A freezer's chamber probe must be replaceable after the cabinet is foamed. Please design the passage for its lead through the insulation.

Zero is the centre of the probe's hole, on the back of the chamber's steel liner. The passage starts there, in a welded flange with a 12.1 mm hole, and runs straight back. It then goes down through the cabinet's floor sheet, 124 mm back and 147 mm below zero, where the hole is 14 mm. It ends on a soft rubber grommet whose top is 171 mm below zero, and must press on it lightly to keep damp air out. The cabinet's back skin is 188 mm behind zero.

The lead's plug is 8 mm across and 10 mm long. One end sits at -80 °C, the other at 25 °C. Foam sets round the outside. We build 1,500 a year.

A bent tube gives a smooth, foam-tight way with one joint, at the flange. I choose 12 x 1 mm stainless: the 10 mm bore passes the 8 mm plug, and the outside fits the flange.

The metal bridges 105 K, so conductivity matters. The wall's section is 34.6 mm² and the tube is 280 mm long: 15 × 34.6e-6 × 105 / 0.28 = 0.2 W. Copper would leak about 5 W.

There is one bend, of 36 mm centreline radius, three diameters. In it the 10 mm long plug needs only about 0.3 mm more than its own width, so it does not jam. The tube runs 124 mm back and 171.3 mm down, measured to the corner. That is 0.3 mm more than the distance to the grommet, which is too little to be sure of a seal. The bend, the weld and the folded sheets can vary by more, and the cold liner, shrinking toward its middle 613 mm above zero, draws the flange up by 613 × 16e-6 × 105 = 1.0 mm. So I seal the end with a 28 mm length of closed-cell foam pipe insulation, 12 mm bore and 9 mm wall, slipped over the tube before the cabinet goes onto its base. The 24 mm between floor sheet and grommet squeezes it by 4 mm, so it keeps damp air out even if the tube stands clear of the grommet. The foam is cut from bought stock, so the model below is of the tube alone. A CNC bender makes the tube in one setting.

CAD program (OpenSCAD, mm):

```openscad
// Probe guide, in the cabinet's coordinates: x to the right, y back, z up.
// The brief's zero lies at (194, 661, -613).

$fn = 96;

HEIGHT = 1966;
BODY_H = 1520;
SKIN = 1;
HH = BODY_H / 2;
MID = HEIGHT - HH;
CD = 660;
PROBE_X = 194;
PROBE_Z = -613;
GUIDE = [12, 1, 36];  // outer diameter, wall, bend radius
GUIDE_Y = 785;
TRAY_Z = [142, 420];
GUIDE_END = TRAY_Z[1] + 1.7 - MID;  // drawn 0.3 into the grommet's top
eps = 0.01;

module section() {
    difference() {
        circle(d = GUIDE[0]);
        circle(d = GUIDE[0] - 2 * GUIDE[1]);
    }
}

module probe_guide() {
    bend = GUIDE[2];

    // level run from the back of the liner
    translate([PROBE_X, CD + SKIN, PROBE_Z])
        rotate([-90, 0, 0])
            linear_extrude(GUIDE_Y - bend - CD - SKIN + eps)
                section();

    // bend
    translate([PROBE_X, GUIDE_Y - bend, PROBE_Z - bend])
        rotate([90, 0, 90])
            rotate_extrude(angle = 90)
                translate([bend, 0])
                    section();

    // drop to the grommet; a 28 long foam sleeve, 12 bore and 9 wall, goes over this end and seals it
    translate([PROBE_X, GUIDE_Y, GUIDE_END])
        linear_extrude(PROBE_Z - bend - GUIDE_END + eps)
            section();
}

probe_guide();
```
